A drone's flight controller and radio sit one storey above its power board, inside a sealed hood. This part is the floor they stand on. Datum: the board's centre; x to the right, y forward.

- Supports: four M3 standoffs at x ±69, y ±40 mm, with screws from above.
- Flight controller: 46 x 84 mm, 110 g, centred at (0, 4), held by adhesive tape.
- Radio: 36 x 60 mm, 55 g, centred at (46, 0), taped likewise.
- A lead with its plug rises from the board at (-36, 21) and must pass.
- The hood leaves room for x ±101 and y -51 to 48 mm.
- Air from -20 to 60 °C; 150 a year.

Two taped boxes of 165 g together need a flat, light floor with a way through for one lead. I cut it by laser from 2 mm 5052 sheet, which needs no tool and no bend.

The plate is 150 x 92 mm with 6 mm corners. That puts the standoff holes 6 mm from each edge and leaves at least 2 mm to the hood. The controller's front end comes flush with the plate's edge.

To the left of the controller I cut a window of 36 x 60 mm. The lead at (-36, 21) rises through it with its plug on, and the window leaves an 11 mm strip at the plate's edge.

Taken as a strip on its end supports, the sheet sags about 0.02 mm under the 1.6 N of its load. The screw holes are 3.4 mm, which gives the four standoffs some play.

The model, in CadQuery:

```python
"""Controller plate."""

import cadquery as cq

CLEAR = {3: 3.4, 4: 4.5, 5: 5.5, 6: 6.6, 8: 9}
SHEET = 2
PDB_W = 150
PDB_L = 92
PDB_HOLES = (138, 80)
RADIO = (36, 60, 16)
RADIO_X = 46

radio_opening = (
    cq.Workplane("XY")
    .center(-RADIO_X, 0)
    .rect(*RADIO[:2])
    .extrude(SHEET)
    .edges("|Z")
    .fillet(6)
)

plate = (
    cq.Workplane("XY")
    .rect(PDB_W, PDB_L)
    .extrude(SHEET)
    .edges("|Z")
    .fillet(6)
    .cut(radio_opening)  # leads come up here
)

holes = (
    cq.Workplane("XY")
    .rarray(*PDB_HOLES, 2, 2)
    .circle(CLEAR[3] / 2)
    .extrude(SHEET)
)

result = plate.cut(holes)
```
